The foot of a rotating mast is held in its lower ball bearing by a locknut from below. The nut can't sit directly against the bearing, so something has to go between.

- Datum: lower face of the bearing, z = 0, down is negative.
- Mast journal: aluminium 6061-T6, 50 mm diameter. Its M50 x 1.5 thread ends at z = -3.
- Bearing: 50 x 80 x 16 mm. Only the inner ring, up to 59 mm diameter, turns with the mast; the seal next to it must not be touched.
- A retaining ring lies under the outer ring from z = 0 to -2.5. Its lugs reach in to 66.5 mm diameter and stand still.
- Locknut: 70 mm outside, turning with the mast.
- Axial load: up to 1.5 kN, when seas pull the wing away from the capsized boat.
- Salt-laden damp; 12 a year.

At 70 mm the turning nut is wider than the gap between the fixed lugs, 66.5 mm, so it has to run below them. A ring 5 mm long puts the nut's face at z = -5, which is 2.5 mm under the retaining ring. The ring also covers the last 2 mm of thread, so the nut tightens on it before the thread runs out.

Its outside of 59 mm equals the inner ring's shoulder: full support, no contact with the seal, and nearly 4 mm clear of the lugs. The bore of 50.1 mm slides over the journal and keeps the ring centred.

The 1.5 kN on about 760 mm² is only 2 MPa, so corrosion picks the material, not strength: stainless 316, passivated. The aluminium journal would corrode against it in salt damp, so the ring goes on over a coat of waterproof grease. I turn it from hollow bar and face it to width, since both faces must be parallel or the nut would tilt the bearing's ring. Edges have 0.4 mm chamfers.

CAD program (build123d, mm):

```python
"""Heel spacer. Here z = 0 is the nut's face, 5 mm below the brief's datum; the bearing's face is at z = 5."""

from functools import cache
from build123d import *

HEEL_SPACER = ([(59, 5)], [(50.1, 5)], 0.4)


def stepped(steps, way, edge):
    """(r, z) along the outside (way 1) or the bore (way -1) of a turned piece, with its corners chamfered."""
    points, z = [], 0
    for k, (d, long) in enumerate(steps):
        sharp = [d > 0 and (not 0 <= j < len(steps) or way * (d - steps[j][0]) > 4 * edge) for j in (k - 1, k + 1)]
        points += [(d / 2 - way * edge, z), (d / 2, z + edge)] if sharp[0] else [(d / 2, z)]
        z += long
        points += [(d / 2, z - edge), (d / 2 - way * edge, z)] if sharp[1] else [(d / 2, z)]
    return points


def turn(shape):
    """Revolves a stepped outside and bore about Z."""
    outside, inside, edge = shape
    with BuildSketch(Plane.XZ) as half:
        Polygon(*stepped(outside, 1, edge), *stepped(inside or [(0, sum(long for _, long in outside))], -1, edge)[::-1], align=None)
    revolve(half.sketch, Axis.Z)


@cache
def make_heel_spacer():
    with BuildPart() as spacer:
        turn(HEEL_SPACER)
    return spacer.part


result = make_heel_spacer()
```
